Please design the base of a hand-cranked pasta machine. It ties the feet of the two side plates together and catches the sheet that drops between them.

Datum: the machine's centre at worktop level, x along the rollers. The plates' inner faces are at x = ±71. Their flanges point outward to x = ±85, span y = ±27.5 and bear on the base at z = 8.5. M4 screws pass up through the base at x = ±78.7, y = ±18. The same screws hold a 9 mm wide foot strip under each side; its rubber pads touch the base's underside at y = ±38 to ±52.

The crank hand pushes down with 40 N, 196 mm from the centre, though a table clamp on one side plate takes most of that. Flour and dough are brushed off dry. We need 50,000 a year.

The base needs flat seats at z = 8.5, a stiff middle and no corners that trap flour. At 50,000 a year a drawn pressing pays for its tools, so I use 0.8 mm DC01 steel, painted black. The sheet lands on it, so the paint must be a food-contact grade.

The floor stands on walls that lean 20° and end in a flat brim, 187 × 133 mm. The brim stiffens the open edge and stays 1.5 mm clear of the worktop. Between the plates the floor would be a flat, springy sheet, so a deck of 141 × 64 mm is raised by 3 mm. It ends 0.5 mm short of each plate. Its sides slope gently, which suits both the draw and the brush.

The bends at the brim, the floor's edge and the deck's top keep a radius of at least 1.6 mm, twice the thickness. The deck's foot has a 1 mm radius on its upper side, as a sharp crease there would hold flour and strain the sheet in the draw. At the deck's ends that takes up 0.4 mm of the 0.5 mm beside each plate. The four 4.5 mm screw holes are pierced after drawing, so metal flow can't shift them off the plates' screw pattern.

The part in CadQuery (millimetres):

```python
"""Base."""

from math import radians, tan
import cadquery as cq

FLOOR = 8.5
BASE_L, BASE_W, BASE_R, BASE_T, BASE_Z, BRIM, BASE_TAPER = 187, 133, 12, 0.8, 2.3, 4.5, 20
DECK_L, DECK_W, DECK_H, DECK_END, DECK_SIDE = 141, 64, 3, 40, 23
SCREW_X = 78.7
SCREW_Y = 18
SCREW_HOLE = 4.5


def rounded_rect(length, width, r):
    return cq.Sketch().rect(length, width).vertices().fillet(r)


def base_form(inset):
    def shrink(slope):
        return 2 * inset * tan(radians(slope / 2))

    def deck_outline(rise, r):
        return rounded_rect(
            DECK_L - shrink(DECK_END) - 2 * rise / tan(radians(DECK_END)),
            DECK_W - shrink(DECK_SIDE) - 2 * rise / tan(radians(DECK_SIDE)),
            r,
        )

    less = 2 * BRIM + shrink(90 - BASE_TAPER)
    body = (
        cq.Workplane("XY", origin=(0, 0, BASE_Z - inset))
        .placeSketch(
            rounded_rect(BASE_L - less, BASE_W - less, BASE_R - BRIM + 1 - shrink(90 - BASE_TAPER) / 2)
        )
        .extrude(FLOOR - BASE_Z, taper=BASE_TAPER)
    )
    deck = (
        cq.Workplane("XY", origin=(0, 0, FLOOR - inset))
        .placeSketch(
            deck_outline(0, 5),
            deck_outline(DECK_H, 4).moved(cq.Location(cq.Vector(0, 0, DECK_H))),
        )
        .loft()
    )
    # foot of the raised body, inside the outer edge of the brim
    foot = cq.selectors.BoxSelector((-BASE_L / 2, -BASE_W / 2, 0), (BASE_L / 2, BASE_W / 2, FLOOR))
    # foot of the deck, inside the floor's edge
    deck_foot = cq.selectors.BoxSelector(
        (-DECK_L / 2 - 1, -DECK_W / 2 - 1, FLOOR - inset - 1),
        (DECK_L / 2 + 1, DECK_W / 2 + 1, FLOOR - inset + 1),
    )

    return (
        cq.Workplane("XY", origin=(0, 0, BASE_Z - inset))
        .rect(BASE_L + 20, BASE_W + 20)
        .extrude(-5)
        .union(body)
        .edges(">Z")
        .fillet(2.6 - inset)
        .faces("|Z")
        .faces(">Z[1]")
        .edges(foot)
        .fillet(1.6 + inset)
        .union(deck)
        .edges(deck_foot)
        .fillet(1 + inset)
        .edges(">Z")
        .fillet(2.4 - inset)
    )


BASE_SCREWS = [(x, y) for x in (-SCREW_X, SCREW_X) for y in (-SCREW_Y, SCREW_Y)]

outline = (
    cq.Workplane("XY")
    .rect(BASE_L, BASE_W)
    .extrude(FLOOR + DECK_H)
    .edges("|Z")
    .fillet(BASE_R)
    .faces(">Z")
    .workplane(origin=(0, 0, 0))
    .pushPoints(BASE_SCREWS)
    .hole(SCREW_HOLE)
)

result = base_form(0).cut(base_form(BASE_T)).intersect(outline)
```
